This crank turns a shaft's rotation into the 32 mm stroke of a bead mill's tube holder, at up to 2,100 rpm. Stations count backwards from the rod's middle plane: the rod's ball bearing (12 x 32 x 10 mm, inner ring 18.4 mm across) is centred on 0 and held by an M6 screw with a washer, the rod's rear face is at 6.5 mm, and the 15.04 mm shaft end runs from 8.5 mm to a shoulder at 28 mm, with a 5 mm key that stands up to 9.5 mm from the axis. A bearing block begins at 29 mm, and a motor leaves a radius of 55 mm free. The rod's force reaches 1,400 N and the torque reverses four times a turn. Of the moving head's 20 kg mm, about 9 should be balanced, after 1.4 kg mm for the rod's big end. Yearly need: 300.

A 32 mm stroke needs a pin 16 mm off the axis. Pin, arm and counterweight are milled from one piece of 42CrMo4, so no joint between them has to carry the rod's force. The pin is 12.01 mm, tight in the bearing. At its root the load acts 5 mm away: 7,000 N mm / 159 mm³ = 44 MPa, with the M6 hole taken off.

The counterweight is a half disc of 50 mm radius and 20 mm thickness, which leaves 5 mm to the motor. It gives 2/3 x 50³ x 20 x 7.85e-6 = 13.1 kg mm. Arm and pin take back 2.3 and the big end 1.4, so about 9 remain. Balancing everything would only turn the shaking sideways.

A 16 mm collar touches just the bearing's inner ring and keeps the web 1.5 mm off the rod. The pin ends 0.2 mm inside the bearing, so the washer clamps the ring and not the pin. The 15 mm bore is a press fit, which stops the reversing torque from hammering the key in its broached keyway.

The part in CadQuery (millimetres):

```python
"""Crank."""

import cadquery as cq

M6_DEPTH = 17
THROW = 16
WEB = (8, 28)
WEIGHT_R = 50
LEAD_IN = 0.5
CRANK_LINE = [(0, WEIGHT_R), (0, 16), (-THROW - 16, 16), (-THROW - 16, -16), (0, -16), (0, -WEIGHT_R)]
CRANK_PIN, CRANK_SHOULDER = (12.01, -4.8, 5), 16  # diameter, tip, shoulder
CRANK_BORE = 15
CRANK_KEYWAY = 9.8
KEY_WIDTH = 5  # DIN 6885

d, tip, shoulder = CRANK_PIN

web = (
    cq.Workplane("XY", origin=(0, 0, WEB[0]))
    .polyline(CRANK_LINE)
    .threePointArc((WEIGHT_R, 0), (0, WEIGHT_R))
    .close()
    .extrude(WEB[1] - WEB[0])
    .edges("|Z and <X")
    .fillet(15)
    .edges(cq.selectors.BoxSelector((-1, -17, WEB[0]), (1, 17, WEB[1])))
    .fillet(9)
)
bore = cq.Workplane("XY", origin=(0, 0, WEB[0])).circle(CRANK_BORE / 2).extrude(WEB[1] - WEB[0])
keyway = cq.Workplane("XY", origin=(0, 0, WEB[0])).box(
    CRANK_KEYWAY, KEY_WIDTH, WEB[1] - WEB[0], centered=(False, True, False)
)

pin = (
    cq.Workplane("XZ", origin=(-THROW, 0, 0))
    .polyline([
        (0, tip),
        (d / 2 - LEAD_IN, tip),
        (d / 2, tip + LEAD_IN),
        (d / 2, shoulder),
        (CRANK_SHOULDER / 2, shoulder),
        (CRANK_SHOULDER / 2, WEB[0]),
        (0, WEB[0]),
    ])
    .close()
    .revolve(360, (0, 0, 0), (0, 1, 0))
)
pin_hole = cq.Workplane("XY", origin=(-THROW, 0, tip)).circle(6 / 2).extrude(M6_DEPTH)

result = web.cut(bore).cut(keyway).union(pin).cut(pin_hole)
```
